In a delivery robot's base, a pillar hangs from the 5 mm top plate above each corner castor and carries the rubber buffer that ends the castor's upward travel; 1200 are needed a year. Measured down from the plate's underside, the buffer's free face must lie at 103 mm; the buffer is 20 mm across and 15 high with an M6 x 10 stud, at the rear a spring of 25 mm outside diameter stands round it against the pillar, and above there is a 9 mm hole for an M8 x 20 screw. The worst load is the whole loaded robot on one castor, 900 N upwards along the axis, indoors, and the fitter must be able to hold the pillar while its screw is tightened.

The buffer takes 15 of the 103 mm, so the pillar is 88 mm long. I cut it from 26 mm round 6061-T6 bar, because the end face has to seat the 25 mm spring as well as the buffer.

Strength does not decide anything. Across the 8 mm cross hole about 320 mm² remain, and 900 N gives 3 MPa.

The lower end is tapped M6 and the upper end M8, both 20 mm deep. The M8 screw engages 15 mm after passing the plate.

A round bar offers no grip, so an 8 mm hole runs across it, 40 mm above the lower end, for a tommy bar. It lies between the two tapped holes and breaks into neither. Both ends have a 0.8 mm chamfer. All the work is facing, drilling and tapping on a lathe, plus one cross hole.

The model, in CadQuery:

```python
"""Pillar. z = 0 is its lower end; the top plate's underside is at z = 88."""

import cadquery as cq

PILLAR_D, PILLAR_L, THREAD_DEPTH, END_CHAMFER = 26, 88, 20, 0.8  # one hangs from the top plate over each castor, with a buffer
TOMMY_D, TOMMY_Z = 8, 40  # a bar holds the pillar while its screw is tightened
LEAD_IN = 0.4
PITCH = {3: 0.5, 4: 0.7, 6: 1, 8: 1.25, 10: 1.5}
TAP_DRILL = {3: 2.5, 4: 3.3, 6: 5, 8: 6.8, 10: 8.5}


def blind_thread(size, depth):
    """The room of a chamfered, tapped hole that runs down from z = 0."""
    drill_depth = depth + 3 * PITCH[size]
    return (
        cq.Workplane("XZ")
        .polyline([
            (0, 0),
            (size / 2 + LEAD_IN, 0),
            (size / 2, -LEAD_IN),
            (size / 2, -depth),
            (TAP_DRILL[size] / 2, -depth),
            (TAP_DRILL[size] / 2, -drill_depth),
            (0, -drill_depth),
        ])
        .close()
        .revolve(360, (0, 0), (0, 1))
    )


def tapped_bar(d, length, low, high):
    """A round bar, chamfered, with a blind metric thread in each end."""
    return (
        cq.Workplane("XY")
        .circle(d / 2)
        .extrude(length)
        .edges("%CIRCLE")
        .chamfer(END_CHAMFER)
        .cut(blind_thread(low, THREAD_DEPTH).rotate((0, 0, 0), (1, 0, 0), 180))
        .cut(blind_thread(high, THREAD_DEPTH).translate((0, 0, length)))
    )


tommy_hole = (
    cq.Workplane("YZ", origin=(0, 0, TOMMY_Z))
    .circle(TOMMY_D / 2)
    .extrude(PILLAR_D, both=True)
)

result = tapped_bar(PILLAR_D, PILLAR_L, 6, 8).cut(tommy_hole)
```
